A ball joint needs a loose ring that turns with the ball and ends its roll, so that hoses across the joint can't wind up. Make 150 a year.

With the ball's centre as datum: the ball has a 20 mm radius and a groove 4 mm wide that runs along its side in the z direction. The ball also leans up to 40 degrees, so whatever sits in the groove twists by as much. A plastic shutter in the groove is carried along by a notch 4.4 mm long, with its floor at 18.0 mm radius.

The ring runs in a 45.2 mm bore, between a shoulder at z = -1.55 and a fixed ring at z = 3.55. From the latter a lug 10 degrees wide hangs down to z = 1.55. Roll must end 120 degrees each way from the middle, against a hand's twist of 2 N m. The joint is greased.

The tab that follows the groove is the critical feature. I make it 2.5 x 2.5 mm: twisted by 40 degrees it spans 3.5 mm, so it still passes in the 4 mm groove. It reaches in to 18.3 mm radius, short of the shutter's notch floor.

At 2 N m the tab carries about 104 N, and bends at its root with about 42 MPa. Its root corners are rounded R0.8.

The ring is 45.1 mm outside, 40.4 mm inside and 2.5 mm thick, which clears bore and ball. On top stands a dog 2 mm high and 110 degrees wide. With the 10 degree lug, that leaves 240 degrees of free roll. There is 0.3 mm of room above and below.

The inward tab rules out plain boring, so the ring is milled from 303 stainless, then tumbled so that no burr marks the ball.

The part in build123d (millimetres):

```python
"""Roll rider."""

from math import cos, radians, sin
from types import SimpleNamespace
from build123d import *

STROKE = 1.2  # the values from here to ROTARY belong to the arm's brakes, and don't shape this ring
PACK_BORE = 31.6
FULL_STACK = SimpleNamespace(fitted=0.75, count=10)
ROTARY_STACK = SimpleNamespace(fitted=0.79, count=10)
ROTARY = SimpleNamespace(pack=9, bore=PACK_BORE, piston=29, crown=3, cord=1.5, stroke=1.6, reserve=1.1, stack=ROTARY_STACK)
STEM_D = 12
ELBOW = SimpleNamespace(
    r=20, hollow=18, stem=STEM_D, swing=40, dome=24, od=56, face=5, thread=50, step=11.5, skirt=45.2, wedge_bore=21,
    pack=18.1, bore=48.4, piston=ROTARY.piston, crown=2, cord=1.5, stroke=STROKE, reserve=1.5, stack=FULL_STACK)  # the ring takes only r, the ball's radius, and skirt, the bore it runs in
RIDER_T = 2.5
RIDER_DOG = 2
RIDER_TAB = 2.5
RIDER_TAB_R = 18.3
ROLL_LUG = 5
ELBOW_ROLL = 120
CUT = Mode.SUBTRACT


def polar(r, angle, z=0):
    return Vector(r * cos(radians(angle)), r * sin(radians(angle)), z)


def sector(half_angle, reach, middle=0):
    """The corners of a sector."""
    return [Vector(0, 0), *[polar(reach, middle + k * half_angle / 2) for k in (-2, -1, 1, 2)]]


inner, outer = ELBOW.r + 0.2, ELBOW.skirt / 2 - 0.05
with BuildPart() as rider:
    with BuildSketch() as outline:
        Circle(outer)
        Circle(inner, mode=CUT)
        with Locations((RIDER_TAB_R, 0)):
            Rectangle(inner + 1 - RIDER_TAB_R, RIDER_TAB, align=(Align.MIN, Align.CENTER))
        fillet([v for v in outline.vertices() if RIDER_TAB_R + 1 < v.X < inner and abs(v.Y) < RIDER_TAB], 0.8)
    extrude(amount=RIDER_T / 2, both=True)
    with BuildSketch(Plane.XY.offset(RIDER_T / 2)):
        Circle(outer)
        Circle(inner, mode=CUT)
        Polygon(*sector(180 - ELBOW_ROLL - ROLL_LUG, 2 * outer), align=None, mode=Mode.INTERSECT)
    extrude(amount=RIDER_DOG)

result = rider.part
```
